The striker of a basketball thrower meets the ball at the end of a push rod.
- Ball: 242 mm across, 0.6 kg, resting against the striker before each throw; up to about 500 N passes into it.
- Rod: 12 mm across, with an M6 thread in its end. The screw is an M6 x 16 button head, 3.3 mm high, on a 12 mm washer 1.6 mm thick; it must not touch the ball.
- At rest the striker's back lies on a rubber-like ring, 32 mm outside and 13.5 mm inside, 25 mm high. It lands there with up to 3.7 kN, and the rod then pulls on the screw with up to 3.3 kN.
- Four rod ends stand round the ring, 39 mm from the axis and 8 mm high.
- Every gram slows the throw.
- One needed a year.

A ball should be pushed over an area, not punched at a point, so the face is hollowed to the ball's radius of 121 mm and is 80 mm across. The shape is round throughout, which makes it a lathe job: back first, then the face, held by the hub.

The hub is 34 mm across, so it covers the whole landing ring. In front of it the back slopes out to the rim, leaving a flange 2.2 to 3.2 mm thick. In 6061-T6 the dish weighs about 56 g.

The rod enters a socket 3 mm deep. A 4 mm web separates it from a 13 mm well in the face. The screw clamps this web to the rod; 3.3 kN shears it at about 22 MPa. Washer and head end 1.1 mm below the face, clear of the ball.

It is tumbled and anodised black.

The part in CadQuery (millimetres):

```python
"""Dish. Its face has the ball's radius, and its hub lands on the buffer."""

import math
import cadquery as cq

LEAD = 0.5  # lead-in chamfer
CLEAR = {3: 3.4, 4: 4.5, 5: 5.5, 6: 6.6}
PUSH_D = 12
DISH_D = 80
DISH_HUB = 34
DISH_H = 13
DISH_RIM = 2.5
DISH_NECK = 11
DISH_SOCKET, DISH_WEB, DISH_WELL = 3, 4, 13  # the screw clamps the web to the rod's end
BALL_D = 242

DISH_RISE = DISH_H + BALL_D / 2 - math.sqrt((BALL_D / 2) ** 2 - (DISH_D / 2) ** 2)
DISH_BACK = [(DISH_HUB / 2 - LEAD, 0), (DISH_HUB / 2, LEAD), (DISH_HUB / 2, DISH_NECK), (DISH_D / 2, DISH_RISE - DISH_RIM), (DISH_D / 2, DISH_RISE)]

half = math.asin(DISH_D / BALL_D) / 2
face_mid = (BALL_D / 2 * math.sin(half), DISH_H + BALL_D / 2 * (1 - math.cos(half)))

dish = (
    cq.Workplane("XZ")
    .polyline([(0, 0), *DISH_BACK])
    .threePointArc(face_mid, (0, DISH_H))
    .close()
    .revolve(360, (0, 0, 0), (0, 1, 0))
)

# socket for the rod, with its lead-in
dish = dish.copyWorkplane(cq.Workplane("XY")).circle(PUSH_D / 2).cutBlind(DISH_SOCKET)
dish = dish.faces("<Z").edges(cq.selectors.RadiusNthSelector(0)).chamfer(LEAD)

# screw hole and the well for its head
dish = dish.copyWorkplane(cq.Workplane("XY", origin=(0, 0, DISH_RISE))).cboreHole(
    CLEAR[6], DISH_WELL, DISH_RISE - DISH_SOCKET - DISH_WEB
)

result = dish
```
